A robot's plastic screen housing hangs on a steel neck by four M4 screws on a 75 mm square, and this part joins the two inside the housing. Workers shove the housing with up to 150 N, square to its face, at a handle 157 mm to the side of that square's centre and 17 mm above it.

With the centre as datum, the housing offers four screw bosses at x ±80, y = 137 and -95, their faces in one plane. The neck's face lies 11.5 mm behind that plane, with the housing's wall between. A bundle of leads comes through the centre in a 30 mm hole, and a tablet's plugs pass 5 mm in front of the plane, and their sockets 4.5 mm. It is dry inside. The yearly need is 1,000.

Screwed straight to the neck, the plastic wall would have to carry the whole shove round a 75 mm square. A plate that reaches out to the bosses takes it from nearer the rim.

The bosses at one side see 150 × (157 + 80) / 160 = 222 N. That bends the plate along the near row of neck screws, 42.5 mm away: 9,400 N mm on a section 234 × 2.5 mm, or 39 MPa. If only half the width works it is 78 MPa. The upper boss bends the plate harder: it takes 222 × (17 + 95) / 232 = 107 N and stands 99.5 mm above the upper neck screws. That makes 10,700 N mm, and if only the near half of the width works, 81 × 2.5 mm, it is 127 MPa, about half of the 240 MPa at which 6061-T6 yields. At 2.5 mm the plate also stays clear of the plugs and sockets.

It is a flat laser-cut piece of 176 × 248 mm, 8 mm larger all round than the boss pattern. The boss holes are 4.5 mm, with play for 3.5 mm tapping screws. The neck holes are 7.2 mm for clinched steel spacers, which bridge the 11.5 mm so that the M4 screws do not squeeze the plastic. A 36 mm hole passes the leads.

The part in CadQuery (millimetres):

```python
"""Head plate. The origin lies 17 mm above the centre of the neck screws, in the plane of the boss faces; z runs toward the tablet."""

import cadquery as cq

CLEAR = {3: 3.4, 4: 4.5, 5: 5.5, 6: 6.6}
HEAD_LEAD_D = 30
VESA, VESA_V = 75, -17  # VESA 75 with M4
HEAD_SPACER_D = 7.2
HEAD_PLATE_T = 2.5
HEAD_PLATE_SCREWS = [(side * 80, v) for side in (1, -1) for v in (120, -112)]
VESA_HOLES = [(side * VESA / 2, VESA_V + end * VESA / 2) for side in (1, -1) for end in (1, -1)]

EDGE = 8  # from the screw centres to the plate's edge
CORNER_R = 9

(u, top), (_, low) = HEAD_PLATE_SCREWS[:2]
plate = (
    cq.Workplane("XY")
    .center(0, (top + low) / 2)
    .rect(2 * (u + EDGE), top - low + 2 * EDGE)
    .extrude(HEAD_PLATE_T)
    .edges("|Z")
    .fillet(CORNER_R)
    .faces(">Z")
    .workplane(origin=(0, 0, 0))
    .pushPoints(HEAD_PLATE_SCREWS)
    .hole(CLEAR[4])
    .pushPoints(VESA_HOLES)
    .hole(HEAD_SPACER_D)
    .pushPoints([(0, VESA_V)])
    .hole(HEAD_LEAD_D + 6)
)

result = plate
```
